A thumb-worked 2 to 20 µL pipette needs its outer housing. Heights count from the open lower end, offsets from the plunger's axis.
- The grip is at most 28 mm wide and 38 mm deep. The pipette hangs on an index finger up to 24 mm thick.
- The mechanism's core enters from below, reaching 10.7 mm in front and 19 mm behind. Its Ø17.2 mm top stops at 88 mm. An M14 bush with a Ø17 mm flange, seated at 90 mm, draws it up.
- Three Ø15.2 mm figure wheels, from 40.5 to 59.7 mm, are read from the front through a 1 mm pane. The lowest also has ticks, from 40.5 to 41.9 mm, which need a pointer.
- The ejector button, 15.8 mm behind, lands at 83.8 mm.
- A 1.4 mm cover lies flush on top, 0.5 to 16 mm in front.
- Labels 0.2 mm thick are glued on: one of 12.2 × 48.6 mm on a flank, centred at 50.7 mm, and the range label of 21.6 × 4.8 mm on top, 19.3 mm in front. The serial number has a recess of 6.4 × 23.4 mm on the same flank, centred at 13.2 mm.
- Loads: thumb 40 N down, tip fitting 30 N up, ejector 30 N down.
- It is wiped with 70% ethanol.
- 10,000 a year.

The hand sets the outside and the core sets the inside, so the body is a shell between the two. It is moulded in ABS, which is tough and takes glue for the pane and cover. Ethanol wiping is still to be tested.

The tool parts on the plane of symmetry, which frees the hook. The pane's rebate and slot need a slide from the front, and the bush's well, the cover's seat and the range label's recess one from above. A long core draws out below with 0.5° of draft, so the side walls grow from 1.4 mm at the mouth to about 2.2 mm at 88 mm.

The front is round, R12.3 mm, and the back lies 20.6 mm behind the axis. With ten ribs 0.3 mm high, the grip measures 25.2 × 33.2 mm.

Thumb force hangs on the bush's flange: 40 N on 64 mm² is 0.6 MPa. The jab of fitting a tip meets the same 2 mm floor from below.

The hook's root would be a thick lump that sinks as it cools. A pocket from above cores it, and the cover closes that pocket on a 0.7 mm ledge.

The model, in CadQuery:

```python
"""Body."""

import cadquery as cq
from math import cos, radians, sin, tan

DRAFT = 0.6
GRIP_R, FLANK, BACK, BACK_CROWN, BACK_R, WALL = 12.3, 20, 20.6, 0.5, 4, 1.4
TOP, TOP_SLOPE, TOP_CROWN, EDGE_R = 96.6, 10, 0.7, 0.9
HOOK_X, HOOK_R, HOOK_END, HOOK_NARROWS = -23.4, 18, 80.5, 0.15
HOOK_PLAN = [(-12, 15), (-26, 14.1), (-36, 10.4), (-46, 3.5)]
FINGER = (-24.5, 84)
NECK = [(0, 12.4, 12.1), (15, 12.6, 13.7), (30, 13.2, 17.2), (45, 13.5, 22), (60, 13.6, 27), (75, 13.5, 33), (90, 13.1, 38), (105, 12.8, 40),
        (120, 12.8, 40), (135, 13, 40), (150, 13.4, 40), (165, 13.9, 40), (180, 14.6, 40), (200, 15.4, 40)]  # angle round the finger, reach, half width
RIBS, RIB_TOP, RIB_PITCH, RIB_W, RIB_H, RIB_END = 10, 79.8, 6.9, 2.4, 0.3, 0.7
WINDOW_Z, WINDOW_L, WINDOW_W, FRAME_X, FRAME_L, FRAME_W = 49.5, 18, 5, -11.7, 20.5, 12.6
PANE_T, PANE_LEDGE, POINTER = 1, 1, 0.8
PANE_X, PANE_L, PANE_W = FRAME_X + PANE_T, WINDOW_L + 2 * PANE_LEDGE, WINDOW_W + 2 * PANE_LEDGE
WELL_D, WELL_FLOOR, CEILING = 17.6, 90, 88
COVER, COVER_R, COVER_T = [(-16, 12.7), (-8, 13.3), (-0.5, 12)], 10, 1.4
COVER_LEDGE, POCKET_END, SEAM, SEAM_END = 0.7, -3, 0.3, 8
POCKET = [(11.9, 91), (13, 93.2), (15.5, 96), (18, 97.4), (18, TOP + 5)]  # radius and height of the floor under the cover
STEP_X, STEP_Z, PARTITION_T, PARTITION_END = 10.2, 83.8, 1.3, 71
LABEL_Z, LABEL_L, LABEL_W, LABEL_AT, LABEL_T = 50.7, 49, 12.6, 7, 0.2
SERIAL_Z, SERIAL_L, SERIAL_W = 13.2, 23.4, 6.4
RANGE_X, RANGE_L, RANGE_W, RANGE_SUNK = -19.3, 22, 5.2, 0.5
BUSH_THREAD = 14
SLOPE = tan(radians(DRAFT))


def top_at(x):
    return TOP - x * tan(radians(TOP_SLOPE))


def flank_at(x, inset=0):
    return (GRIP_R - inset - x * sin(radians(FLANK))) / cos(radians(FLANK))


def flank_plane(along, z):
    """On the flank that faces -y, so far behind the grip's round front."""
    out = cq.Vector(sin(radians(FLANK)), -cos(radians(FLANK)), 0)
    back = cq.Vector(cos(radians(FLANK)), sin(radians(FLANK)), 0)
    return cq.Plane(out * GRIP_R + back * along + cq.Vector(0, 0, z), back, out)


RANGE_PLANE = cq.Plane((RANGE_X, 0, top_at(RANGE_X) - RANGE_SUNK), (0, 1, 0), (sin(radians(TOP_SLOPE)), 0, cos(radians(TOP_SLOPE))))
COVER_PLANE = cq.Workplane(RANGE_PLANE).workplane(offset=RANGE_SUNK - COVER_T).plane
PANE_PLANE = cq.Plane((PANE_X, 0, WINDOW_Z), (0, -1, 0), (-1, 0, 0))


def turned(*points):
    """A solid of revolution about z from (radius, height) corners."""
    return cq.Workplane("XZ").polyline(points).close().revolve(360, (0, 0, 0), (0, 1, 0))


def slanted(outline, way):
    """A prism whose walls run along way, which need not be square to the outline."""
    return cq.Workplane(obj=cq.Solid.extrudeLinear(cq.Face.makeFromWires(outline.val()), way))


def grip_outline(inset=0):
    """Round in front, with flat flanks that close toward a crowned back."""
    r, corner = GRIP_R - inset, BACK - inset - BACK_CROWN
    x, y = r * sin(radians(FLANK)), r * cos(radians(FLANK))
    outline = cq.Workplane().moveTo(x, y)
    if inset:
        outline = outline.threePointArc((-r, 0), (x, -y))
    else:
        outline = outline.ellipseArc(r, r, 90 - FLANK, 270 + FLANK)
    outline = (
        outline.lineTo(corner, -flank_at(corner, inset))
        .threePointArc((BACK - inset, 0), (corner, flank_at(corner, inset)))
        .close()
    )
    return cq.Sketch().face(outline.val()).vertices(">X").fillet(BACK_R - inset)


def above_top():
    """All that lies over the crowned top, which slopes up from the back and curls down as the hook."""
    lean = cq.Vector(sin(radians(TOP_SLOPE)), 0, cos(radians(TOP_SLOPE)))
    centre = cq.Vector(HOOK_X, 0, top_at(HOOK_X) - HOOK_R / lean.z)
    plane = cq.Plane(centre, (0, 1, 0), (lean.z, 0, -lean.x))
    section = (
        cq.Sketch()
        .arc((-17, HOOK_R - TOP_CROWN), (0, HOOK_R), (17, HOOK_R - TOP_CROWN))
        .segment((17, 45))
        .segment((-17, 45))
        .close()
        .assemble()
    )
    curl = cq.Workplane(plane).placeSketch(section).revolve(130, (0, 0, 0), (-1, 0, 0))
    return cq.Workplane(plane).placeSketch(section).extrude(60).union(curl)


def hook():
    """The grip's round front flares round the finger and is trimmed to a teardrop that carries on the flanks."""
    start, bend = (GRIP_R * sin(radians(FLANK)) + 3, flank_at(GRIP_R * sin(radians(FLANK)) + 3)), (-3, flank_at(-3))
    ahead = cq.Vector(-cos(radians(FLANK)), sin(radians(FLANK)), 0)
    outline = (
        cq.Workplane("XY", origin=(0, 0, TOP + 6))
        .moveTo(*bend)
        .spline(HOOK_PLAN, tangents=[ahead, cq.Vector(-1, -0.8, 0)], includeCurrent=True)
        .lineTo(HOOK_PLAN[-1][0], -8)
        .lineTo(start[0], -8)
        .lineTo(*start)
        .close()
    )
    plan = slanted(outline, (cq.Vector(0, 0, -1) - ahead * HOOK_NARROWS) * 28)
    plan = plan.intersect(cq.Workplane("XZ").rect(200, 300).extrude(-50))

    sections = []
    for angle, reach, half_width in NECK:
        way = cq.Vector(cos(radians(angle)), 0, sin(radians(angle)))
        plane = cq.Plane(cq.Vector(FINGER[0], 0, FINGER[1]) + way * (reach + NECK[0][2]), way, way.cross(cq.Vector(0, 1, 0)))
        sections.append(cq.Workplane(plane).ellipse(NECK[0][2], half_width).val())

    end = (
        cq.Workplane("YZ", origin=(FINGER[0], 0, HOOK_END))
        .rect(34, 20)
        .extrude(-25)
        .cut(cq.Workplane("YZ", origin=(FINGER[0], 0, HOOK_END + 30)).circle(30).extrude(-25))
    )
    flare = cq.Workplane(obj=cq.Solid.makeLoft(sections)).intersect(plan).cut(end)
    return flare.mirror("XZ", union=True)


def body_room():
    # The room inside the body, open below and at the ejector's step
    flat, foot = PANE_X + 0.9, WINDOW_Z - PANE_L / 2 - 1
    partition = (
        cq.Workplane("XZ")
        .polyline([(STEP_X - PARTITION_T, CEILING), (STEP_X - PARTITION_T + 0.17, PARTITION_END), (STEP_X - 0.13, PARTITION_END),
                   (STEP_X, STEP_Z), (BACK, STEP_Z), (BACK, CEILING)])
        .close()
        .extrude(GRIP_R, both=True)
    )
    backing = (  # backs the pane's ledge
        cq.Workplane("XZ")
        .polyline([(-GRIP_R, CEILING), (-GRIP_R, foot - 5), (flat, foot), (flat + (CEILING - foot) * SLOPE, CEILING)])
        .close()
        .extrude(GRIP_R, both=True)
    )
    return cq.Workplane().placeSketch(grip_outline(WALL)).extrude(CEILING, taper=0.5).cut(partition).cut(backing)


def cover_room(gap=0):
    """The crescent between the well's rim and the range label, from the height of the room's ceiling up."""
    side = [(x + way * gap, y - gap) for (x, y), way in zip(COVER, (1, 0, -1))]
    other = [(x, -y) for x, y in side]
    return (
        cq.Workplane("XY", origin=(0, 0, CEILING))
        .moveTo(*side[0])
        .threePointArc(side[1], side[2])
        .lineTo(*other[2])
        .threePointArc(other[1], other[0])
        .close()
        .extrude(15)
        .cut(cq.Workplane("XY", origin=(0, 0, CEILING)).circle(COVER_R + gap).extrude(15))
    )


def step_outline(y):
    """The ejector's step at y, wider by the draft the farther it is from the middle."""
    spread = abs(y) * SLOPE
    left, right, floor = STEP_X - spread, BACK + 5 + spread, STEP_Z - spread
    return (
        cq.Workplane("XZ", origin=(0, y, 0))
        .moveTo(left, floor)
        .lineTo(BACK + 0.3 - 2.2, floor)
        .tangentArcPoint((2.2 - spread, spread - 2.2))
        .lineTo(BACK + 0.3 - spread, floor - 5)
        .lineTo(right, floor - 5)
        .lineTo(right, TOP + 5 + spread)
        .lineTo(left, TOP + 5 + spread)
        .close()
        .val()
    )


def make_body():
    pocket = (
        cover_room(COVER_LEDGE)
        .intersect(turned((0, POCKET[0][1]), *POCKET, (0, TOP + 5)))
        .cut(cq.Workplane("YZ", origin=(POCKET_END, 0, TOP)).rect(60, 60).extrude(30))
    )
    seam = (  # carries the cover's inner edge on round the well
        turned((COVER_R - SEAM / 2, TOP - 5), (COVER_R + SEAM / 2, TOP - 5), (COVER_R + SEAM / 2, TOP + 5), (COVER_R - SEAM / 2, TOP + 5))
        .intersect(cq.Workplane(RANGE_PLANE).rect(100, 100).extrude(50))
        .cut(cq.Workplane("YZ", origin=(SEAM_END, 0, TOP)).rect(60, 60).extrude(30))
    )
    cover = cover_room().intersect(cq.Workplane(COVER_PLANE).rect(100, 100).extrude(50))

    ribs = cq.Workplane()
    frame_gap = cq.Workplane(origin=(-GRIP_R, 0, WINDOW_Z)).box(10, FRAME_W, 4 * RIB_PITCH)
    for z in [RIB_TOP - k * RIB_PITCH for k in range(RIBS)]:
        ring = turned((GRIP_R - 0.3, z - RIB_W / 2 - 0.2), (GRIP_R + RIB_H, z - RIB_W / 2 + 0.2),
                      (GRIP_R + RIB_H, z + RIB_W / 2 - 0.4), (GRIP_R - 0.3, z + RIB_W / 2 + 0.4))
        ends = cq.Workplane("XZ").center(RIB_END - 10, z).rect(20, RIB_W + 1).extrude(15, both=True).edges("|Y").fillet(1.5)
        ribs.add(ring.intersect(ends).cut(frame_gap))

    air = above_top()

    def is_rim(edge):
        """Whether the edge bounds the crowned top, other than at the hook's tip."""
        middle = edge.positionAt(0.5)
        if not (abs(middle.y) > 1 and middle.z > HOOK_END + 1 or middle.x > STEP_X):
            return False
        return air.val().distance(cq.Vertex.makeVertex(*middle.toTuple())) < 1e-3

    body = cq.Workplane().placeSketch(grip_outline()).extrude(TOP + 6).union(hook()).cut(air)
    body = body.edges().filter(is_rim).fillet(EDGE_R)

    step = cq.Workplane(obj=cq.Solid.makeLoft([step_outline(0), step_outline(GRIP_R)], True)).mirror("XZ", union=True)
    body = body.cut(step).union(ribs).cut(body_room())
    body = body.cut(turned((0, CEILING), (BUSH_THREAD / 2 + 0.15, CEILING), (BUSH_THREAD / 2 + 0.15, WELL_FLOOR), (WELL_D / 2 - 0.1, WELL_FLOOR),
                           (WELL_D / 2 + 0.1, TOP + 5), (0, TOP + 5)))
    body = body.cut(cover).cut(pocket).cut(seam)

    frame = (  # the window's flat frame, with a ramp at each end
        cq.Workplane("XZ")
        .polyline([(FRAME_X, WINDOW_Z - FRAME_L / 2), (FRAME_X, WINDOW_Z + FRAME_L / 2), (FRAME_X - 0.8, WINDOW_Z + FRAME_L / 2 + 3),
                   (FRAME_X - 0.8, WINDOW_Z - FRAME_L / 2 - 1)])
        .close()
        .extrude(FRAME_W / 2, both=True)
    )
    pane = cq.Workplane(PANE_PLANE).rect(PANE_W, PANE_L).extrude(2 * PANE_T).edges("|X").fillet(0.5)
    slot = (  # the slot, with the pointer that the ticks are read by
        cq.Sketch()
        .rect(WINDOW_W, WINDOW_L)
        .push([(0, (POINTER - WINDOW_L) / 2)])
        .trapezoid(2 * POINTER, POINTER, 50, mode="s")
        .reset()
    )
    body = body.cut(frame).cut(pane).cut(cq.Workplane(PANE_PLANE).placeSketch(slot).extrude(-2))

    for along, z, width, length in ((LABEL_AT, LABEL_Z, LABEL_W, LABEL_L), (LABEL_AT + (LABEL_W - SERIAL_W) / 2, SERIAL_Z, SERIAL_W, SERIAL_L)):
        label = cq.Workplane(flank_plane(along, z)).workplane(offset=-LABEL_T).rect(width, length)
        body = body.cut(slanted(label, cq.Vector(0, -1, 0)))
    return body.cut(slanted(cq.Workplane(RANGE_PLANE).rect(RANGE_L, RANGE_W), cq.Vector(0, 0, 1)))


result = make_body()
```
